- This part closes the underside of a steering servo, over its motor and circuit board.
- Datum: middle of the joint face with the case above; x toward the lead, z up, mm.
- Case above: 40.6 x 20, ends arcs of R36, corners R1.5. Its recess is 38.7 x 17.8 with the corners cut off, 5.55 each way, and rounded R3.4; the board's underside is at z 1.
- Motor: Ø17 at x -6.95, down to z -3.5.
- An insulating film, 0.1 thick, is stuck to the cover's floor under motor and board.
- Four M2 x 14 screws from below at (±17.3, ±7.9), heads Ø3.5 x 1.7. Their threads start at z 7 and are 5 deep. Heads must not stand out.
- A rubber grommet at the +x end needs an opening 5.8 wide and 3 high, up to the joint.
- The servo passes through a 41 x 20.5 opening; nothing below z -6.5.
- IP42, -10 to 50 °C.
- 1,500 a year, with no money for dies.

With no dies to pay for, I mill the cover from 6061-T6: tray and lip in one set-up, underside in the other.

The bottom is at z -4.5 with a 0.7 mm floor. With the film on it, the cover clears the motor by 0.2 mm, below and at its sides. A 0.8 mm high lip enters the recess with 0.05 mm a side and makes the joint a step against splashes. Its cut corners stand clear, so only sides and ends locate.

The motor needs a 17.4 mm round pocket, wider than the tray. It would thin the lip to 0.15 mm, so the lip is left out for 8 mm there.

The screw seats are 1.7 mm deep and open at the corners, so the heads end flush. The screws then reach 4.2 mm into their threads. A 1.4 mm chamfer runs round the bottom; beside the motor it leaves about 0.5 mm of wall, and under the grommet it thins the sill to 0.1 mm at its outer edge.

The model, in FreeCAD:

```python
"""Bottom cover. Origin in the middle of the underside, z up; the joint face is at z 4.5."""

import math
import FreeCAD as App
import Part
from FreeCAD import Vector


def centres(pinion, wheel):
    (module, pinion_count), (_, wheel_count) = pinion, wheel
    return module * (pinion_count + wheel_count) / 2


LENGTH, WIDTH, HEIGHT = 40.6, 20, 25
END_R, CORNER_R = 36, 1.5
LOW_SEAM = 4.5
BOTTOM_CHAMFER = 1.4
RELIEF_R, RELIEF_Z = 1.9, 1.7
SCREW_X = 34.6
SCREW_Y = 15.8
SCREW_HOLE = 2.2
OUTPUT_X = 11.3
# Module and number of teeth
MOTOR_PINION, FIRST_WHEEL = (0.3, 9), (0.3, 46)  # the gears' sizes only serve to place the motor
THIRD_PINION, OUTPUT_WHEEL = (0.4, 12), (0.4, 38)
CENTRE_X = OUTPUT_X - centres(THIRD_PINION, OUTPUT_WHEEL)
MOTOR_X = CENTRE_X - centres(MOTOR_PINION, FIRST_WHEEL)
LIP_PLAY = 0.05
CORNER_EASE = 0.2
LEAD_IN = 0.3
ROOM_X, ROOM_Y, ROOM_CORNER, ROOM_R = 19.35, 8.9, 5.55, 3.4
FLOOR = 0.7
LIP_T = 0.8
LIP_H = 0.8
MOTOR_ROOM_D, MOTOR_ROOM_Z, LIP_GAP = 17.4, 0.8, 8
GROMMET_W = 5.8
GROMMET_H = 3


def round_uprights(prism, radius):
    return prism.makeFillet(radius, [e for e in prism.Edges if e.BoundBox.ZLength > 0.1])


def case_block(height):
    x, y = LENGTH / 2 - END_R + math.sqrt(END_R**2 - (WIDTH / 2)**2), WIDTH / 2
    plan = Part.Wire([
        Part.LineSegment(Vector(-x, -y, 0), Vector(x, -y, 0)).toShape(),
        Part.Arc(Vector(x, -y, 0), Vector(LENGTH / 2, 0, 0), Vector(x, y, 0)).toShape(),
        Part.LineSegment(Vector(x, y, 0), Vector(-x, y, 0)).toShape(),
        Part.Arc(Vector(-x, y, 0), Vector(-LENGTH / 2, 0, 0), Vector(-x, -y, 0)).toShape(),
    ])
    return round_uprights(Part.Face(plan).extrude(Vector(0, 0, height)), CORNER_R)


def room_corners(inset, ease=0.0):
    """The octagon between the four case screws: lip and tray follow it."""
    x, y, cut = ROOM_X - inset, ROOM_Y - inset, ROOM_CORNER - inset * (2 - math.sqrt(2)) + ease
    rear = [(x - cut, -y), (x, cut - y), (x, y - cut), (x - cut, y)]
    return rear + [(-a, -b) for a, b in rear]


def room_block(z, height, inset, ease=0.0):
    points = [Vector(x, y, z) for x, y in room_corners(inset, ease)]
    plan = Part.Face(Part.makePolygon(points + points[:1]))
    return round_uprights(plan.extrude(Vector(0, 0, height)), ROOM_R - inset)


screws = [Vector(i * SCREW_X / 2, j * SCREW_Y / 2, 0) for i in (1, -1) for j in (1, -1)]

cover = case_block(LOW_SEAM)
cover = cover.makeChamfer(BOTTOM_CHAMFER, [e for e in cover.Edges if e.BoundBox.ZMax < 0.1])
relief = round_uprights(Part.makeBox(WIDTH, WIDTH, RELIEF_Z, Vector(-WIDTH / 2, -WIDTH / 2, 0)), RELIEF_R)
relief_x, relief_y = (SCREW_X + WIDTH) / 2 - RELIEF_R, (SCREW_Y + WIDTH) / 2 - RELIEF_R
for i in (1, -1):
    for j in (1, -1):
        cover = cover.cut(relief.translated(Vector(i * relief_x, j * relief_y, 0)))

# Lip, tray, room for the motor and the grommet's notch
lip = room_block(LOW_SEAM, LIP_H, LIP_PLAY, CORNER_EASE)
lip = lip.makeChamfer(LEAD_IN, [e for e in lip.Edges if e.BoundBox.ZMin > LOW_SEAM + LIP_H - 0.1])
cover = cover.fuse(lip).removeSplitter()
cover = cover.cut(room_block(FLOOR, HEIGHT, LIP_T))
cover = cover.cut(Part.makeCylinder(MOTOR_ROOM_D / 2, HEIGHT, Vector(MOTOR_X, 0, MOTOR_ROOM_Z)))
cover = cover.cut(Part.makeBox(LIP_GAP, WIDTH, LIP_H, Vector(MOTOR_X - LIP_GAP / 2, -WIDTH / 2, LOW_SEAM)))
cover = cover.cut(Part.makeBox(GROMMET_W, GROMMET_W, HEIGHT,
                               Vector(ROOM_X - GROMMET_W / 2, -GROMMET_W / 2, LOW_SEAM - GROMMET_H)))
for screw in screws:
    cover = cover.cut(Part.makeCylinder(SCREW_HOLE / 2, HEIGHT, screw))

result = cover.removeSplitter()
Part.show(result)
```
